This is the upper half of a battery case that forms the top of a drone's fuselage. Take the cross-tube axis as datum: x across, tail toward +y, z up, in mm.

It closes on a tray at z 31, whose screw seats at (±32, −85) are round, 4.6 across, and at (±30, 108) are 1.2 longer; each is 1.2 deep. The cells are 78 wide, with their long edges rounded by 5, reach z 68.8 and y −65 to 97, need air, and swell with age by up to 5 upward. A partition of the tray, front face at y −67.7, leans forward on this part in a crash.

In front, the nose's wall stands at y −93 up to z 44, slopes back to y −80 at z 62 and goes straight up from there. Low down, centred on x 0 and z 31, the shroud of an XT90 plug, 20.8 wide and 10 high, comes through it to y −84.5. Lid and tray together hold the battery's socket by its flange, which is 31 wide, 13 high and 2 thick, with its front at y −83, and must float a little to find the plug. From the wall's upper part a latch, 12 wide, reaches in with its top at z 68.5 and a barb to z 71.3 that starts at y −77.6. It drops 3.5 to release, and is all that stops the battery sliding back.

Stay inside x ±46, z 76 and y 125. We build 200 a year, flown in showers; water may enter if it can run down to the tray.

The cells must breathe and swell, and the latch must find a firm edge. A painted PA12 powder print gives all the openings without tooling, in 1.8 mm walls.

The roof's inside lies at z 74.2, 5.4 above the cells. The outside of the sloping tail wall has its top at y 99, which keeps that height over their rear edge too: with the top at y 97, the wall would leave only 3.6 there, 1.4 short of the full swelling. At the seam it stays flush with the tray. Three long slots in each side, six shoulder windows and the openings in the roof let air through.

The latch enters a window 14 wide. Its barb rises behind the 1.8 mm front wall, above a lintel at z 68.6. A solid block, 24 wide, ties that wall to the roof just above the barb, so the short strip between can't bend far.

A ledge 2 thick runs round the inside, 0.3 ahead of the partition, and catches it before it bends much. Four bosses end in 4.2 mm spigots, 1 long: the front pair places the lid, and the rear pair can shift in its longer seats. Each has a 1.7 pilot for a tapping screw, so no inserts are needed.

The part in build123d (millimetres):

```python
"""Battery lid. The case's upper half: windows and slots cool the cells."""

from functools import cache
from build123d import *

TUBE_Z = 214
HALF_W, BELLY, RIM, DECK, ROOF = 46, -21, 16, 18.5, 290 - TUBE_Z
SHOULDER_Z, ROOF_HALF, BILGE_R, SHOULDER_R, TAIL_R = 65, 37.5, 7, 4.5, 4
TAIL = ((97, BELLY), (123.7, 29), (99, ROOF))  # the top clears the swollen cells, and the knee keeps the lid flush with the tray
CASE_WALL = 1.8
SEAM = 0.2
TRIM_LINE = ((-140, -11), (-92, RIM), (100, RIM), (140, 3))
BATTERY_FRONT, BATTERY_SPLIT = ((-93, 44), (-80, 62)), 31
CASE_SLOTS = ((-10, 54, 122), (2, 45, 136), (0, 35.5, 82))
SHOULDER_DIPS, DIP_L, DIP_W = (-35, 16, 67), 39, 8
ROOF_MID_Y, ROOF_SLOT_L, ROOF_SLOT_W, ROOF_SLOT_PITCH, ROOF_SLOT_ANGLE = 8, 48, 4.5, 61, 110.4
ROOF_WINDOW, ROOF_BEVEL = ((-23.5, -68), (-1.5, -68), (-23.5, -14)), 3.5
BUTTON_Z = (66, 72)
TONGUE_W = 12
TONGUE_TOP = 68.5
BARB = 2.8
BUTTON_TRAVEL = 3.5
BOSS_D = 7
PLUG_W = 20.8
PLUG_H = 10
PLUG_Z = 31
PLUG_MOUTH = -84.5
SOCKET_FLANGE = (31, 2, 13)
CASE_SCREWS = ((32, -85), (30, 108))
CASE_SPIGOT_D = 4.2
CASE_SPIGOT_H = 1
CELLS_Y = (-65, 97)
CELLS_PLAY = 0.5
PARTITION_T = 2.2
PARTITION_PLAY = 0.3
LEDGE_W = 3.5
LEDGE_T = 2
CRADLE_W = 7
PARTITION_Y, CRADLE_X, CRADLE_END = CELLS_Y[0] - CELLS_PLAY - PARTITION_T, PLUG_W / 2 + 4.3, PLUG_MOUTH + SOCKET_FLANGE[1] + 4
UP = (Align.CENTER, Align.CENTER, Align.MIN)
DOWN = (Align.CENTER, Align.CENTER, Align.MAX)
CUT = Mode.SUBTRACT


def outline(points, plane=Plane.XY):
    """A closed outline; a third number rounds that corner."""
    with BuildSketch(plane) as sketch:
        Polygon(*[p[:2] for p in points], align=None)
        for p in points:
            if len(p) > 2:
                fillet(sketch.vertices().sort_by_distance((p[0], p[1], 0))[0], p[2])
    return sketch.sketch


def mirrored(half):
    """The whole outline from its half on the + side of the first coordinate."""
    return [*half, *[(-p[0], *p[1:]) for p in reversed(half)]]


def both(x, *rest):
    return [(x, *rest), (-x, *rest)]


def across(profile, width, mode=Mode.ADD, x=0):
    """Extrudes a y, z outline to a width about x."""
    extrude(outline(profile, Plane.YZ.offset(x - width / 2)), width, dir=(1, 0, 0), mode=mode)


def seams(part, first, second):
    """The edges along which two sets of faces meet."""
    ours = [e for f in part.faces() if first(f) for e in f.edges()]
    return [e for f in part.faces() if second(f) for e in f.edges() if any(e.is_same(o) for o in ours)]


def inset(points, wall):
    """Moves an open run of points to its left by wall."""
    ways = [(Vector(*b[:2]) - Vector(*a[:2])).normalized() for a, b in zip(points, points[1:])]
    lefts = [Vector(-w.Y, w.X) for w in (ways[0], *ways, ways[-1])]
    moved = [Vector(*p[:2]) + (a + b) * (wall / (1 + a.dot(b))) for p, a, b in zip(points, lefts, lefts[1:])]
    return [(m.X, m.Y, *[r - wall for r in p[2:]]) for m, p in zip(moved, points)]


def hull_section(wall):
    """The fuselage's section across, a wall's thickness in from the skin."""
    half = inset([(0, BELLY), (HALF_W, BELLY, BILGE_R), (HALF_W, SHOULDER_Z, SHOULDER_R), (ROOF_HALF, ROOF, SHOULDER_R), (0, ROOF)], wall)[1:-1]
    return mirrored([p if p[2] > 0 else p[:2] for p in half])


@cache
def hull(wall=0.0):
    """The fuselage without its nose's curves, a wall's thickness in from the skin."""
    (y0, z0), (y1, z1), (y2, z2) = TAIL
    tail = inset([(2 * y0 - y1, 2 * z0 - z1), (y1, z1, 20), (2 * y2 - y1, 2 * z2 - z1)], wall)
    with BuildPart() as body:
        extrude(outline(hull_section(wall), Plane.XZ), 140, both=True)
        across([(-150, tail[0][1]), *tail, (-150, tail[-1][1])], 4 * HALF_W, Mode.INTERSECT)
        fillet(seams(body.part, lambda f: f.center().Y > 90, lambda f: -100 < f.center().Y < 90), TAIL_R - wall)
    return body.part


def seam_line(shift):
    """The stepped seam between nose and battery, from the deck up, moved to the rear by shift."""
    (y0, z0), (y1, z1) = BATTERY_FRONT
    return inset([(y0, -30), (y0, z0), (y1, z1), (y1, ROOF + 10)], -shift)


CASE_FLOOR = DECK + 0.5  # underside of the whole case; the lid keeps only what lies above BATTERY_SPLIT


def case_body(wall):
    """The battery's case as one solid, a wall's thickness in from its skin."""
    floor = inset([(-100, CASE_FLOOR), (TRIM_LINE[2][0] + 0.4, CASE_FLOOR, 14), (TRIM_LINE[3][0] + 0.4, TRIM_LINE[3][1] + CASE_FLOOR - RIM)], wall)
    with BuildPart() as body:
        add(hull(wall))
        across([*seam_line(SEAM + wall), (-170, ROOF + 10), (-170, -30)], 4 * HALF_W, CUT)
        across([*floor, (150, -40), (-100, -40)], 4 * HALF_W, CUT)
    return body.part


def case_screw_places():
    return [p for x, y in CASE_SCREWS for p in both(x, y)]


def socket_window():
    """Lets the XT90 plug's shroud in, with a lead-in"""
    front = BATTERY_FRONT[0][0] + SEAM
    with Locations((0, front, PLUG_Z)):
        Box(PLUG_W + 1.6, 8, PLUG_H + 1.6, mode=CUT)
    mouth = [outline(mirrored([((PLUG_W + room) / 2, PLUG_Z + way * (PLUG_H + room) / 2) for way in (-1, 1)]), Plane.XZ.offset(-front - depth))
             for depth, room in ((0, 3.2), (0.8, 1.6))]
    loft(mouth, mode=CUT)


def socket_cradle():
    """Two posts behind the front wall, in each half of the case"""
    front = BATTERY_FRONT[0][0] + 1
    with Locations(*both(CRADLE_X, front, BATTERY_SPLIT)):
        Box(CRADLE_W, CRADLE_END - front, 21, align=(Align.CENTER, Align.MIN, Align.CENTER), mode=CUT)


def socket_groove():
    """The posts' groove holds the socket's flange, and lets it float onto the plug"""
    width, thick, height = SOCKET_FLANGE
    with Locations((0, PLUG_MOUTH + thick + 0.5, PLUG_Z)):
        Box(width + 1, thick + 0.2, height + 0.6, mode=CUT)


with BuildPart() as ledge:  # the tray's partition leans on it
    face = Plane.XZ.offset(PARTITION_PLAY - PARTITION_Y)
    extrude(outline(hull_section(0), face), LEDGE_T, dir=(0, -1, 0))
    extrude(outline(hull_section(CASE_WALL + LEDGE_W), face), LEDGE_T, dir=(0, -1, 0), mode=CUT)
with BuildPart() as room:
    add(case_body(CASE_WALL))
    add(ledge.part, mode=CUT)
    with Locations(*[(x, y, BATTERY_SPLIT - 1) for x, y in case_screw_places()]):
        Cylinder(BOSS_D / 2 - 0.5, 40, align=UP, mode=CUT)
    with Locations((0, BATTERY_FRONT[1][0] + 3, TONGUE_TOP + BARB + 0.6)):  # backs the wall that the barb holds
        Box(2 * TONGUE_W, 6, 6, align=UP, mode=CUT)
    socket_cradle()
with BuildPart() as lid:
    add(case_body(0))
    add(room.part, mode=CUT)
    with Locations((0, 0, BATTERY_SPLIT)):
        Box(200, 400, 80, align=DOWN, mode=CUT)
    with Locations(*[(x, y, BATTERY_SPLIT) for x, y in case_screw_places()]):
        Cylinder(CASE_SPIGOT_D / 2, CASE_SPIGOT_H, align=DOWN)
        Cylinder(0.85, 17, mode=CUT)
    socket_window()
    socket_groove()
    face, lintel, sill = BATTERY_FRONT[1][0] + SEAM, TONGUE_TOP + 0.1, BUTTON_Z[0] - BUTTON_TRAVEL - 0.4
    across([(face - 1, sill), (face + 4, sill), (face + 4, lintel), (face + 0.8, lintel), (face - 1, lintel + 0.9)], TONGUE_W + 2, CUT)
    with BuildSketch(Plane.YZ):
        for y, z, length in CASE_SLOTS:
            with Locations((y, z)):
                SlotOverall(length, 2.4)
    extrude(amount=2 * HALF_W, both=True, mode=CUT)
    for s in (1, -1):
        middle = (s * (HALF_W + ROOF_HALF) / 2, 0, (SHOULDER_Z + ROOF) / 2)
        with BuildSketch(Plane(middle, x_dir=(0, 1, 0), z_dir=(s * (ROOF - SHOULDER_Z), 0, HALF_W - ROOF_HALF))):
            with Locations(*[(y, 0) for y in SHOULDER_DIPS]):
                RectangleRounded(DIP_L, DIP_W, 2.5)
        extrude(amount=CASE_WALL + 1, both=True, mode=CUT)
        mouth = [(s * x, ROOF_MID_Y + s * y, 1.2) for x, y in ROOF_WINDOW]
        with BuildSketch(Plane.XY.offset(ROOF + 0.2), mode=Mode.PRIVATE) as bevel:
            add(outline(mouth))
            offset(amount=ROOF_BEVEL)
        loft([outline(mouth, Plane.XY.offset(ROOF - 0.9)), bevel.sketch], mode=CUT)
        extrude(outline(mouth, Plane.XY.offset(ROOF)), 3, both=True, mode=CUT)
    with BuildSketch(Plane.XY.offset(ROOF)):
        with Locations(Location((0, ROOF_MID_Y), ROOF_SLOT_ANGLE)):
            with GridLocations(ROOF_SLOT_PITCH, 1, 3, 1):
                SlotOverall(ROOF_SLOT_L, ROOF_SLOT_W)
    extrude(amount=-CASE_WALL - 0.01, mode=CUT)

result = lid.part
```
